A sliding cartridge lies in an open arc channel round a robot's swing axis. It must not climb out when a dog drives into it, yet it has to be replaceable after a crash.

- Radii are from the swing axis, angles from the channel's middle.
- The dog sweeps radius 259 to 289 mm, and nothing may enter that band.
- The cartridge's two shoes are 40 mm high and reach out to a line 301 mm from the axis; their tops lie 1 mm below the channel's rim.
- The outer rim runs from radius 309.5 to 324.5 mm, over ±47°. It has four M6 threads at radius 316.5 mm, at ±14° and ±42°.
- Turning parts pass 11 mm above the rim.
- One per robot, 40 a year.

Covering the outer part of the shoes is enough, so the keeper is an arc strip from radius 293 to 326.5 mm, over ±45°. The inner edge stays 4 mm outside the dog's sweep and still reaches about 15 mm over each shoe. With 1 mm above them the shoes slide freely but can't climb out.

It is flat, so I cut it by laser from 6 mm S235. That leaves 5 mm under the turning parts, less than an M6 cap head needs. The four screws are therefore countersunk, and their heads use 3.7 mm of the 6.

Taking out those four screws opens the channel. The 40 mm cartridge can't rise clear in the 11 mm above the rim, so the turning parts must be lifted to change it.

CAD program (FreeCAD, mm):

```python
"""Stop keeper. Reaches over the shoes, outside the dog's way."""

import math
import FreeCAD as App
import Part
from FreeCAD import Vector

CLEAR = {3: 3.4, 4: 4.5, 5: 5.5, 6: 6.6, 8: 9, 10: 11, 12: 13.5, 16: 17.5, 20: 22}


def lifted(places, by):
    return [p + Vector(0, 0, by) for p in places]


def drilled(shape, places, d, depth):
    return shape.cut([Part.makeCylinder(d / 2, depth, p - Vector(0, 0, depth)) for p in places])


def countersunk(shape, places, d, depth):
    shape = drilled(shape, places, CLEAR[d], depth)
    sink = 0.62 * d
    return shape.cut([Part.makeCone(d / 2, 1.12 * d, sink, p - Vector(0, 0, sink)) for p in places])


S_STOP_R = 274
CHANNEL_W = 71
CHANNEL_WALL = 15
DOG_W = 30
DOG_PLAY = 4
KEEPER_T = 6
CHANNEL_OUT = S_STOP_R + CHANNEL_W / 2 + CHANNEL_WALL
CHANNEL_ANGLE = 47
KEEPER_SCREWS = [
    App.Rotation(Vector(0, 0, 1), a).multVec(Vector(0, CHANNEL_OUT - 8, 0)) for a in range(-42, 43, 28)
]


def sector(inner, outer, angle, corner, thickness):
    """Part of a ring, that far to each side of +y, with rounded corners."""
    x, y = math.sin(math.radians(angle)), math.cos(math.radians(angle))
    left, right = Vector(-x, y, 0), Vector(x, y, 0)
    wire = Part.Wire([
        Part.Arc(left * outer, Vector(0, outer, 0), right * outer).toShape(),
        Part.LineSegment(right * outer, right * inner).toShape(),
        Part.Arc(right * inner, Vector(0, inner, 0), left * inner).toShape(),
        Part.LineSegment(left * inner, left * outer).toShape(),
    ])
    solid = Part.Face(wire).extrude(Vector(0, 0, thickness))
    upright = [e for e in solid.Edges if e.BoundBox.ZLength > thickness / 2]
    return solid.makeFillet(corner, upright)


keeper = sector(S_STOP_R + DOG_W / 2 + DOG_PLAY, CHANNEL_OUT + 2, CHANNEL_ANGLE - 2, 6, KEEPER_T)
keeper = countersunk(keeper, lifted(KEEPER_SCREWS, KEEPER_T), 6, KEEPER_T)

result = keeper
Part.show(result)
```
